- Keep an 18 g motor pressed forward into its seat on a gearbox, through knocks and parcel handling. Aim for a few newtons, fitted by hand without tools.
- Datum: the motor's rear face, on its axis.
- Motor: 15.1 mm over its flats, rear corners rounded 1.5 mm. A boss in the middle of the rear face is 9.8 mm across and 2.3 mm high.
- Gearbox: one hook above each flat, its holding face 20.5 mm ahead of the datum. Each is 4.6 mm wide, 3.6 mm long and 1.4 mm high, with a ramp towards the rear, on surfaces 17.5 mm apart. The gearbox reaches back to 14.2 mm ahead of the datum.
- Two solder tags lie on one of the flats, 3.2 mm ahead of the datum. Their 1.3 mm leads are soldered 7.4 mm from the axis, one on each side, and must stay free. They run forward through two clips on the gearbox, which stand 12.4 mm apart on either side of that flat's hook, 16.2 mm ahead of the datum.
- 40,000 a year.

A rigid clip would need close tolerances over 20 mm. An elastic U takes up the scatter by itself, so I mould it in TPU, 0.8 mm thick.

Each leg is 0.8 mm too short for its hook. That is about 4 % of stretch, and I estimate a pull of 2 to 5 N, still to be tested. A window of 5 × 5 mm drops over each hook, with 3 mm of material beside and beyond it. The hook's ramp lifts the leg's end as it is pulled on.

The middle has a 10.2 mm hole that centres on the motor's boss. The strap is only 8.5 mm wide at its waists, so the hole would cut it in two; round the hole it therefore swells to 16.4 mm. The narrow waists pass 2.5 mm from the soldered leads.

The legs flare by 4°, so they run straight from the motor's corners to the wider gearbox. The inner bends have a 2 mm radius and hug the motor's rounded edges.

The model, in OpenSCAD:

```openscad
// Motor strap. The inside of its middle lies on z = 0, and the legs stand up.

$fn = 96;

BOX_REAR = 25.7;
CRADLE_END = 36.5;
CRADLE_WALL = 1.1;
CRADLE_PLAY = 0.1;
HOOK_X = 30.2;
CAN_D = 20.1;
CAN_FLATS = 15.1;
CAN_L = 20;
CAP_L = 5;
CAP_BOSS_D = 9.8;
STRAP_T = 0.8;
STRAP_W = 11;
STRAP_PAD_W = 16.4;
STRAP_BEND_R = 2;
STRAP_WINDOW = 5;
STRAP_WEB = 3;
STRAP_WAIST = 8.5;
STRAP_END_L = 11;
STRAP_FLARE = 4;  // the strap hugs the end cap's corners, and its legs run straight from there to the hooks
STRAP_STRETCH = 0.8;  // each leg is this much too short for its hook; it is drawn unstretched
CRADLE_FLAT = CAN_FLATS / 2 + CRADLE_PLAY + CRADLE_WALL;
STRAP_BACK = BOX_REAR + CAN_L + CAP_L;
STRAP_ROOT = CRADLE_FLAT - (STRAP_BACK - CRADLE_END) * tan(STRAP_FLARE);

function slope(height, degrees) = height * tan(degrees);

hook = STRAP_BACK - HOOK_X - STRAP_STRETCH;
length = hook + STRAP_WEB;
root = STRAP_ROOT;
flat = root - STRAP_BEND_R;
tip = root + slope(length, STRAP_FLARE);
end = length - STRAP_END_L;
corner_r = 2;
pad_r = 4;
eps = 0.01;

// A flared U, filled in, with round bottom corners; it runs on well above the legs' ends.
module channel(root, tip, z, radius) {
    top = 2 * [tip, length] - [root, z];
    offset(r = radius) offset(delta = -radius)
        polygon([[-root, z], [root, z], top, [-top.x, top.y]]);
}

module section() {
    difference() {
        channel(root + STRAP_T, tip + STRAP_T, -STRAP_T, STRAP_BEND_R + STRAP_T);
        channel(root, tip, 0, STRAP_BEND_R);
    }
}

// the legs' waists, and windows for the hooks
module leg() {
    difference() {
        union() {
            translate([-STRAP_WAIST / 2, -1]) square([STRAP_WAIST, end + 1]);
            hull() {
                polygon([
                    [-STRAP_WAIST / 2, end - 2], [STRAP_WAIST / 2, end - 2],
                    [STRAP_W / 2, end], [-STRAP_W / 2, end]
                ]);
                for (side = [-1, 1])
                    translate([side * (STRAP_W / 2 - corner_r), length - corner_r]) circle(corner_r);
            }
        }
        translate([-STRAP_WINDOW / 2, hook - STRAP_WINDOW]) square(STRAP_WINDOW);
    }
}

// the middle swells round the motor's rear boss
module pad() {
    turn = atan2((STRAP_PAD_W - STRAP_WAIST) / 2, flat / 2 - 0.1);
    hull() {
        square([2 * (flat - 0.1), STRAP_WAIST], center = true);
        for (x = [-1, 1], y = [-1, 1])
            translate([x * (flat / 2 - pad_r * tan(turn / 2)), y * (STRAP_PAD_W / 2 - pad_r)])
                circle(pad_r);
    }
}

difference() {
    intersection() {
        rotate([90, 0, 0])
            linear_extrude(STRAP_PAD_W + 2 * eps, center = true) section();
        union() {
            rotate([90, 0, 90])
                linear_extrude(2 * CAN_D, center = true) leg();
            translate([0, 0, -2 * STRAP_T])
                linear_extrude(3 * STRAP_T) pad();
        }
    }
    cylinder(r = CAP_BOSS_D / 2 + 0.2, h = 4 * STRAP_T, center = true);
}
```
